- Covers one side of a robot's elbow. It moves with the forearm, while the elbow's drive stays with the upper arm.
- Datum: the elbow axis, in the arm's middle plane. The forearm hangs down, and distances across are toward this part's side.
- Forearm knuckle: a side face 30 mm across, with M3 threads 10 ahead of and 10 behind the arm's line, 48 below the axis.
- Drive: 80 mm round at the middle plane; on this side 67 mm round out to 32 across, and 62 mm with its plugs out to 36. A 3 mm lead lies over its back, out to 39.2, and leaves upward and to the rear.
- The elbow bends forward 0 to 125°, and the upper arm's parts must pass.
- A matching cover meets it in the middle plane. A cuff, 83 mm inside, begins 42 below.
- The upper arm's shell runs past at 47 across.
- Visible, and touched by visitors. 1,200 a year.

At 1,200 a year a visible, domed cover is worth a mould. It is PC-ABS with a 2.5 mm wall and 1.5° of draft, and painted.

The lead and the passing shell leave 39.2 to 47 mm for the side wall. Its outside is at 46.5, which keeps it close to the shell but off the lead. The upper edge lies about 23 mm above the axis. The lower end narrows to 79 mm, so that it slips into the cuff and hides its edge there.

As the elbow bends, the upper arm sweeps from above to the front. The wall is cut away there, with drafted edges. Only beyond 39.5 mm across is a rounded cheek left standing, which covers the lead without touching it.

Two wells reach in to the knuckle, each with a 2.5 mm floor under an M3 screw. They sink the heads below the surface, and their 1° taper lets the mould open straight. Two 4 mm vents go through the side.

The model, in CadQuery:

```python
"""Elbow lid."""

import math
import cadquery as cq


def sin(degrees):
    return math.sin(math.radians(degrees))


def tan(degrees):
    return math.tan(math.radians(degrees))


WALL = 2.5
SIDEWAYS = cq.Plane(origin=(0, 0, 0), xDir=(0, 0, -1), normal=(1, 0, 0))  # rows: depth, front, back, inner x, outer x, fullness (outer, inner), parting x


def skin(at, rows, start=None, end=None):
    """A sculpted outside. An end is open, or closed by a dome: (depth, fullness, share of the section that is left flat)."""
    return at, tuple(rows), start, end


def mirrored_rows(rows, mid=0):
    return [(z, -half, half, front, back, n, mid) for z, half, front, back, n in rows]


ELBOW = skin(SIDEWAYS, mirrored_rows([(-46, 35, -26, 24, 3.2), (-28, 42, -37.5, 35, 3.2), (-14, 45, -44.5, 42, 3.2), (0, 46, -46.5, 44, 3.2), (12, 46, -46.5, 44, 3), (36, 41, -42, 41, 2.4), (55, 39.5, -39.5, 39.5, 2.2)]), start=(8, 2, 0.3))


def section(x, y0, y1, z0, z1, n, mid, slope, side):
    """The outline across the loft: y0 to y1 wide at mid, z0 to z1 high; both halves lean in from mid by the draft."""
    y, half, edges = (y0 + y1) / 2, (y1 - y0) / 2, []
    for high, power, way in zip((z1 - mid, z0 - mid), n, (1, -1)):
        if side == -way:
            continue
        lean = min(slope * abs(high), 0.6 * half)
        turns = [k * math.pi / 200 for k in range(201)]
        rise = [abs(math.sin(t)) ** (2 / power) if 0 < k < 200 else 0 for k, t in enumerate(turns)]
        fine = [(y + (half - lean * r) * math.copysign(abs(math.cos(t)) ** (2 / power), math.cos(t)), mid + high * r) for t, r in zip(turns, rise)]
        run = [0]
        for a, b in zip(fine, fine[1:]):
            run.append(run[-1] + math.dist(a, b))
        points = [fine[0]]
        for k in range(1, 16):
            s = run[-1] * k / 16
            i = sum(r <= s for r in run) - 1
            t = (s - run[i]) / (run[i + 1] - run[i])
            points.append([a + (b - a) * t for a, b in zip(fine[i], fine[i + 1])])
        points.append(fine[-1])
        ways = [cq.Vector(0, -lean, up * high).normalized() * (run[-1] / 16) for up in (1, -1)]
        edges.append(cq.Edge.makeSpline([cq.Vector(x, *p) for p in points], tangents=ways, parameters=list(range(17)), scale=False))
    if side:
        edges.append(cq.Edge.makeLine(cq.Vector(x, y0, mid), cq.Vector(x, y1, mid)))
    return cq.Wire.assembleEdges(edges)


def dome(row, depth, power, least):
    """Rows that close the end over depth."""
    x, y0, y1, z0, z1, n, mid = row
    y, shares = (y0 + y1) / 2, [least, *(f for f in (0.2, 0.3, 0.4, 0.5, 0.6, 0.7, 0.8, 0.87, 0.93, 0.97, 0.99, 1) if f > least + 0.05)]
    return [(x + depth * (1 - (1 - f ** power) ** (1 / power)), y + (y0 - y) * f, y + (y1 - y) * f, mid + (z0 - mid) * f, mid + (z1 - mid) * f, n, mid) for f in shares]


def even(rows, count=24):
    """Rows at even steps, on curves that pass through the given ones and never overshoot them."""
    flat = [(*r[:5], *(r[5] if isinstance(r[5], tuple) else (r[5], r[5])), r[6]) for r in rows]
    steps = [math.hypot(b[0] - a[0], max(abs(v - u) for u, v in zip(a[1:5], b[1:5]))) for a, b in zip(flat, flat[1:])]
    rates = [[(v - u) / h for u, v in zip(a, b)] for a, b, h in zip(flat, flat[1:], steps)]
    slopes = [rates[0], *([2 * p * q / (p + q) if p * q > 0 else 0 for p, q in zip(a, b)] for a, b in zip(rates, rates[1:])), rates[-1]]
    out, count = [], min(max(round(sum(steps) / 12), count // 2), 36)
    for i in range(count):
        s, k = i * sum(steps) / (count - 1), 0
        while k < len(steps) - 1 and s > steps[k]:
            s, k = s - steps[k], k + 1
        t, h = s / steps[k], steps[k]
        r = [(1 + 2 * t) * (1 - t) ** 2 * a + t * (1 - t) ** 2 * h * p + t * t * (3 - 2 * t) * b + t * t * (t - 1) * h * q for a, b, p, q in zip(flat[k], flat[k + 1], slopes[k], slopes[k + 1])]
        out.append((*r[:5], (r[5], r[6]), r[7]))
    return out


def laid(form, depth=0.0):
    """The rows of the surface that lies depth under the skin; it runs a little past an open end."""
    _, rows, start, end = form
    near = [(rows[max(k - 1, 0)], rows[min(k + 1, len(rows) - 1)]) for k in range(len(rows))]
    rows = [(r[0], *(r[i] + depth * math.hypot(1, (b[i] - a[i]) / (b[0] - a[0])) * (1 if i % 2 else -1) for i in range(1, 5)), *r[5:]) for r, (a, b) in zip(rows, near)]
    for way, how in ((1, start), (-1, end)):
        first, *rest = rows[::way]
        first = (first[0] + way * (depth if how else -depth / 5), *first[1:])
        rows = ((dome(first, way * (how[0] - depth), *how[1:]) if how else [first]) + rest)[::way]
    return even(rows, 24 + 24 * bool(start or end))


def body(form, depth=0.0, side=0, draft=1.5):
    """The solid inside the surface that lies depth under the skin; side 1 or -1 gives the half beyond the parting."""
    rows = [(*r[:6], r[6] - side * depth / 5) for r in laid(form, depth)]
    near = [(rows[max(k - 1, 0)], rows[min(k + 1, len(rows) - 1)]) for k in range(len(rows))]
    steep = [min(math.hypot(1, max(abs(b[1] - a[1]), abs(b[2] - a[2])) / (b[0] - a[0])), 4) for a, b in near]
    loft = cq.Solid.makeLoft([section(*r, tan(draft) * s, side) for r, s in zip(rows, steep)])
    return cq.Workplane(obj=loft.moved(cq.Location(form[0])))


CLEAR = {2: 2.4, 2.5: 2.9, 3: 3.4, 4: 4.5, 5: 5.5, 6: 6.6, 8: 9}
KNUCKLE, KNUCKLE_FOOT, KNUCKLE_SCREW = (22, 30), (44, 52), 10
BOSS_DRAFT = 1
BOSS_FLOOR = 2.5
SINK = 3.2


def cone(foot, along, radius, length, draft=BOSS_DRAFT):
    return cq.Workplane(obj=cq.Solid.makeCone(radius, radius + length * tan(draft), length, cq.Vector(*foot), cq.Vector(*along)))


KNUCKLE_LEVEL = -sum(KNUCKLE_FOOT) / 2
ELBOW_VENTS = [(-27, -13), (-5, -13)]
VENT = 4


def elbow_slot():
    """The upper arm's parts and the lead pass here; its edge leans, for draft. The lid keeps a blunt-edged cheek over the cable."""
    along = cq.Vector(-1, 0, 0.015)
    corners = [(0, 0), (70, 38), (70, 80), (-80, 80), (-80, -43), (-20, -43)]
    edge = cq.Wire.makePolygon([cq.Vector(0, y, z) - along for y, z in corners], close=True)
    slot = cq.Solid.extrudeLinear(cq.Face.makeFromWires(edge), along * 51)

    left, right = -60, -39.5
    cheek = (
        cq.Workplane("YZ", origin=(left, 0, 0))
        .polyline([(-16, -41), (-19.5, -32.5), (-32.3, -15), (-32.3, 22.8), (32.3, 22.8), (32.3, -41)])
        .close()
        .extrude(right - left)
    )
    for y, z, r in [(-19.5, -32.5, 20), (-32.3, -15, 25), (-32.3, 22.8, 22), (32.3, 22.8, 22)]:
        cheek = cheek.edges(cq.selectors.NearestToPointSelector(((left + right) / 2, y, z))).fillet(r)
    return cq.Workplane(obj=slot).cut(cheek)


def end_draft():
    """A wedge that gives the half shell's open end its draft; the crown keeps the full length."""
    row = ELBOW[1][-1]
    end, crown = -row[0], row[3]
    return (
        cq.Workplane("XZ")
        .polyline([(crown + h, end + sin(0.7) * h) for h in (-10, 70)] + [(crown + h, end - 9) for h in (70, -10)])
        .close()
        .extrude(99, both=True)
    )


side = -1

cover = body(ELBOW, 0, side).cut(body(ELBOW, WALL, side))
cover = cover.cut(elbow_slot()).cut(end_draft())

# Wells that reach from the outside to the frame, each with a screw through its floor.
inside = body(ELBOW, WALL / 2)
for y in (KNUCKLE_SCREW, -KNUCKLE_SCREW):
    foot = (side * KNUCKLE[1], y, KNUCKLE_LEVEL)
    floor = (side * (KNUCKLE[1] + BOSS_FLOOR), y, KNUCKLE_LEVEL)
    cover = cover.union(cone(foot, (side, 0, 0), SINK + 1.6, 120).intersect(inside))
    cover = cover.cut(cone(floor, (side, 0, 0), SINK, 120))

screws = (
    cq.Workplane("YZ", origin=(side * KNUCKLE[1], 0, 0))
    .pushPoints([(KNUCKLE_SCREW, KNUCKLE_LEVEL), (-KNUCKLE_SCREW, KNUCKLE_LEVEL)])
    .circle(CLEAR[3] / 2)
    .extrude(side * BOSS_FLOOR)
)
vents = cq.Workplane("YZ").pushPoints(ELBOW_VENTS).circle(VENT / 2).extrude(side * 60)
cover = cover.cut(screws).cut(vents)

result = cover
```
